The transformer's dial thermometer reads the top oil through a bulb on a capillary. Service staff must be able to pull that bulb without opening the sealed tank, so it needs a dry, closed pocket through the cover.

Sizes, from the pocket's axis and the cover's top:
- The cover is 10 mm thick, with a 22.4 mm hole. Oil stands right up to its underside.
- The tank's rim is 18 mm from the axis, below the cover. The first core clamps lie 254 mm down.
- The bulb is 12 mm in diameter. Its gland screws into the pocket's mouth with M16 x 1.5, 12 mm long, and the bulb's tip then hangs 157 mm below the mouth.

Most of the bulb should be down in the oil. The oil reaches 100 °C, and the type test adds 35 kPa at the cover. One per unit, 200 a year.

A tube with a welded bottom would put a seam in the oil that nobody could reach later. I drill the pocket from solid S235 bar instead, so its only weld is the one at the cover.

The bar is 22 mm, to suit the hole, and 170 long: 30 above the cover's top and 140 below. The bulb's tip then hangs 157 - 30 = 127 below the cover's top, or 117 mm into the oil.

The bore is 14.5 mm, the core size of M16 x 1.5, so one drill serves both thread and bulb. It leaves 1.25 mm round the bulb, a small gap for heat to cross, and a 3.75 mm wall. The thread is 20 mm deep, more than the gland's 12.

The full bore ends 163 mm down, so the tip stays 6 mm clear. The floor is 7 mm thick at its edge and still 4.4 under the drill's point.

CAD program (FreeCAD, mm):

```python
"""Thermometer pocket."""

import math
import FreeCAD as App
import Part
from FreeCAD import Vector

FINE = 1.5
EDGE = 1
POCKET_D = 22
POCKET_THREAD = 16
POCKET_H = 30
POCKET_DEPTH = 140
POCKET_FLOOR = 7
POCKET_BORE = POCKET_THREAD - FINE
SOCKET_DEPTH = 20  # of the thread that takes the bulb's gland


def boss(outside, height):
    """A solid bar, standing on its foot; its upper end is chamfered."""
    body = Part.makeCylinder(outside / 2, height)
    rim = [e for e in body.Edges if abs(e.CenterOfMass.z - height) < 1e-6]
    return body.makeChamfer(EDGE, rim)


def drilled(d, depth):
    """The room that a drill with a 140 degree point leaves, downward from the origin."""
    point = d / 2 * math.tan(math.radians(20))
    shank = Part.makeCylinder(d / 2, depth, Vector(0, 0, -depth))
    tip = Part.makeCone(0, d / 2, point, Vector(0, 0, -depth - point))
    return shank.fuse(tip)


def socket(outside, thread, height):
    """The solid bar with the room of an inside thread at its top."""
    room = Part.makeCylinder(thread / 2, SOCKET_DEPTH, Vector(0, 0, height - SOCKET_DEPTH))
    return boss(outside, height).cut(room)


length = POCKET_DEPTH + POCKET_H
pocket = socket(POCKET_D, POCKET_THREAD, length).translated(Vector(0, 0, -POCKET_DEPTH))
bore = drilled(POCKET_BORE, length - POCKET_FLOOR).translated(Vector(0, 0, POCKET_H))

result = pocket.cut(bore).removeSplitter()
Part.show(result)
```
